The shield covers the blades of a robotic mower from above and rises and falls with them; x runs rearward from the drive axle, y to the right of the centre line, heights from the lawn at the 40 mm cut. Round a spindle at x 100, y 58, the blades sweep 180 mm at height 40, their pivots reach 51.3, their disc slopes up from 45.3 at 91 mm across to 58 at 41 mm across, and a 32 mm hub reaches 66; the shield bolts up against a motor cup at height 74 with three M4 screws on a 46 mm circle, between three screw heads of 8 mm, and carries a side guard on screws at (59, 151) and (152, 145). It floats up 30 mm between a ramp at x -13, a skirt at x 218 whose floor lies at height 92.5 over the rear guard screw, a battery well at y -60, and a gear case that fills x up to 47 beyond y 120, until a ring 86 mm across stops it; grass enters from the front and the right, an obstacle may push with 106 N, and 60,000 are needed a year.

A 3 mm plate at height 55 passes 3.7 mm above the blade pivots. The cup is 16 mm higher than the plate's top, so the middle rises as a hollow cone to meet it. The cone also makes room for the hub and for the disc's slope, which passes the cone's foot with about 2 mm to spare, and a 33 mm hole in its top lets the shield go on over the hub. Three 4.5 mm holes take the shield's screws, and three of 8.8 mm clear the other heads, so the motor stays in place when the shield comes off.

On the left and at the rear, a lip hangs 15 mm down to the blades' level, about 4 mm outside their circle at its closest. The left lip is broken by a gap, from x 132 to 160 at the plate, which widens from 28 mm there to 32 mm at the blades' level, where a stone can get out. The front and the right stay open for the grass. Beyond y 106 the front edge steps back to x 52, or the plate would strike the gear case as it floats up. The shield does not cover the blades there: they run up to 19 mm past the plate's corner, with only the mower's body and the gear case above them. Elsewhere the plate stays whole over the blades: a 14 mm hole at (186, 26), which no neighbour needs, would open it 5 mm into their circle.

Two bosses on top end at height 62 and give the guard's screws 7 mm of depth. With 7.5 mm, the rear one would touch the skirt's floor just as the ring stops the plate; now it stays 0.5 mm below. Its screw is 9.5 mm long and has 2.4 mm of the guard under its head, so its tip stands 0.1 mm out of the boss and clears the floor by 0.4 mm. PP-GF30 is stiff and stands wet grass, and the piece comes out of a plain two-part injection mould.

The part in FreeCAD (millimetres):

```python
"""Shield."""

import math
import FreeCAD as App
import Part
from FreeCAD import Vector


def ring_of(radius, count, start=0, centre=(0, 0)):
    """Places evenly spaced on a circle."""
    turns = [math.radians(start + 360 * k / count) for k in range(count)]
    return [(centre[0] + radius * math.cos(a), centre[1] + radius * math.sin(a)) for a in turns]


WALL = 3
THIN = 2.5
DRAFT = 1
RIB_DRAFT = 0.6
PILOT = {2.9: 2.3, 3.5: 2.8, 4.2: 3.3}
BOSS = {2.9: 6, 3.5: 7.2, 4.2: 8.6}
MEDIUM = 3.5
SPINDLE = (100, 58)
BLADE_Z = 40  # height of the blades at the 40 mm cut
HUB_D = 32
SHIELD_Z = BLADE_Z + 15
SHIELD_PLAN = [(-10, 0, 12), (16, -41, 16), (166, -41, 6), (168, -8, 4), (206, -8, 24), (206, 108, 8), (176, 110, 4), (176, 158, 5), (52, 158, 5), (52, 106, 8), (-10, 106, 8)]
GUARD_SCREWS = [(59, 151), (152, 145)]
CUP_FLOOR_Z = BLADE_Z + 34
CUTTER_MOTOR_PCD = 46


def outline(points, inset=0):
    """Wire of a polygon of (x, y, corner radius), moved inward by inset."""
    corners = [(Vector(p[0], p[1], 0), p[2] if len(p) > 2 else 0) for p in points]
    if sum(a.cross(b).z for (a, _), (b, _) in zip(corners, corners[1:] + corners[:1])) < 0:
        corners.reverse()
    bends = []
    for k, (p, r) in enumerate(corners):
        come = p - corners[k - 1][0]
        go = corners[(k + 1) % len(corners)][0] - p
        come.normalize()
        go.normalize()
        left = Vector(-come.y - go.y, come.x + go.x, 0)
        left.normalize()
        half = math.atan2(come.cross(go).z, come.dot(go)) / 2
        side = math.copysign(1, half)
        p, r = p + left * (inset / math.cos(half)), r and max(r - side * inset, 0.4)
        reach = r * math.tan(abs(half))
        bends.append((p - come * reach, p + left * (side * r * (1 / math.cos(half) - 1)), p + go * reach))
    edges = []
    for (start, middle, end), (following, _, _) in zip(bends, bends[1:] + bends[:1]):
        if (end - start).Length > 1e-6:
            edges.append(Part.Arc(start, middle, end).toShape())
        if (following - end).Length > 1e-6:
            edges.append(Part.LineSegment(end, following).toShape())
    return Part.Wire(edges)


def taper(height, draft=DRAFT):
    return abs(height) * math.tan(math.radians(draft))


def prism(points, z0, z1, draft=DRAFT, inset=0):
    """A drafted extrusion: the outline stands at z0 and narrows toward z1."""
    first = outline(points, inset).translated(Vector(0, 0, z0))
    last = outline(points, inset + taper(z1 - z0, draft)).translated(Vector(0, 0, z1))
    return Part.makeLoft([first, last], True, True)


def post(at, d, z0, z1, draft=0):
    """A round post or hole: d across at z0, narrowing toward z1."""
    base = Vector(at[0], at[1], z0)
    axis = Vector(0, 0, math.copysign(1, z1 - z0))
    if draft:
        return Part.makeCone(d / 2, d / 2 - taper(z1 - z0, draft), abs(z1 - z0), base, axis)
    return Part.makeCylinder(d / 2, abs(z1 - z0), base, axis)


def bosses(places, screw, tip, root):
    return [post(p, BOSS[screw], tip, root, -RIB_DRAFT) for p in places]


def pilots(places, screw, mouth, end):
    return [post(p, PILOT[screw], mouth, end, RIB_DRAFT) for p in places]


def turned(profile):
    """A body of revolution about the spindle from (radius, z, corner radius)."""
    face = Part.Face(outline(profile))
    face.rotate(Vector(0, 0, 0), Vector(1, 0, 0), 90)
    body = face.revolve(Vector(0, 0, 0), Vector(0, 0, 1), 360)
    return body.translated(Vector(SPINDLE[0], SPINDLE[1], 0))


CUTTER_SCREWS = ring_of(CUTTER_MOTOR_PCD / 2, 3, 60, SPINDLE)  # the motor's own
SHIELD_SCREWS = ring_of(CUTTER_MOTOR_PCD / 2, 3, 0, SPINDLE)  # the shield's

top = SHIELD_Z + WALL
lips = prism(SHIELD_PLAN, top, BLADE_Z)
lips = lips.cut(prism(SHIELD_PLAN, BLADE_Z, SHIELD_Z, DRAFT, THIN))
lips = lips.cut(prism([(-20, -12), (-20, 170), (197, 170), (197, 20), (180, -2), (160, -2), (160, -60), (132, -60), (132, -30), (20, -30), (6, -12)], SHIELD_Z, BLADE_Z - 1, -8))
lips = lips.removeSplitter()

cup = turned([(0, SHIELD_Z), (34.5, SHIELD_Z), (32, CUP_FLOOR_Z, 3), (0, CUP_FLOOR_Z)])
shield = lips.multiFuse(bosses(GUARD_SCREWS, MEDIUM, top + 4, top - 1) + [cup]).removeSplitter()  # at the top of the float, the rear boss stays 0.5 below the skirt's floor

holes = [turned([(0, SHIELD_Z), (31.5, SHIELD_Z), (29.4, CUP_FLOOR_Z - WALL, 1), (0, CUP_FLOOR_Z - WALL)]), post(SPINDLE, HUB_D + 1, SHIELD_Z, CUP_FLOOR_Z)]
holes += [post(p, d, CUP_FLOOR_Z - WALL - 1, CUP_FLOOR_Z) for places, d in ((SHIELD_SCREWS, 4.5), (CUTTER_SCREWS, 8.8)) for p in places]
holes += pilots(GUARD_SCREWS, MEDIUM, SHIELD_Z, top + 5)
for hole in holes:
    shield = shield.cut(hole)

result = shield.removeSplitter()
Part.show(result)
```
